We grip microplates between two metal finger tips and need something on them that holds the plate without marking it. Two pieces go on each tip, so 2,400 a year.

- Tip face: flat, 28 mm long and 13.5 mm high. Its lower edge travels 1 mm above the deck, or 3 mm for plates that are held above their foot.
- Bare tips stand 106 mm apart when open and 86 mm when closed.
- Plates are 82 to 85.48 mm wide where they are gripped, and weigh up to 0.25 kg. Open, there must be 5 mm clear on each side.
- Lids leave only the lowest 9 mm above the deck free.
- Grip is 22 N a finger in use and 44 N at most.

The plates are polystyrene, and everything is wiped with alcohol.

Thickness follows from the two ends of travel. To close on an 82 mm plate a pad must be over (86 - 82) / 2 = 2 mm thick. To leave 5 mm clear when open it must be under (106 - 85.48 - 10) / 2 = 5.3 mm. I take 3.5 mm, near the middle, so there is travel left to press.

Height is 5 mm. Set flush with the tip's lower edge, the pad covers 1 to 6 mm above the deck, or 3 to 8 mm where it must clear a plate's foot, and stays below the lid. It is 8 mm long, and its corners are rounded to 1 mm.

NBR sheet of 60 Shore A, cut on a steel-rule die, suits a flat piece in this number. At 44 N each pad takes 22 N on 39 mm², or 0.56 MPa. In use, four pads at 11 N hold a plate of 2.5 N, which needs a friction coefficient of only 0.06 at rest.

CAD program (build123d, mm):

```python
"""Pad."""

from functools import cache
from build123d import *

class Sizes:
    """A group of named sizes."""

    def __init__(self, **sizes):
        self.__dict__.update(sizes)


PAD = Sizes(wide=8, high=5, t=3.5, pitch=18)


def rounded_box(half, bottom, top, r):
    with BuildSketch() as outline:
        with Locations((0, (bottom + top) / 2)):
            RectangleRounded(2 * half, top - bottom, r)
    return outline.sketch


def pad_outline():
    return rounded_box(PAD.wide / 2, -PAD.high / 2, PAD.high / 2, 1)


@cache
def make_pad():
    with BuildPart() as pad:
        extrude(pad_outline(), PAD.t)
    return pad.part


result = make_pad()
```
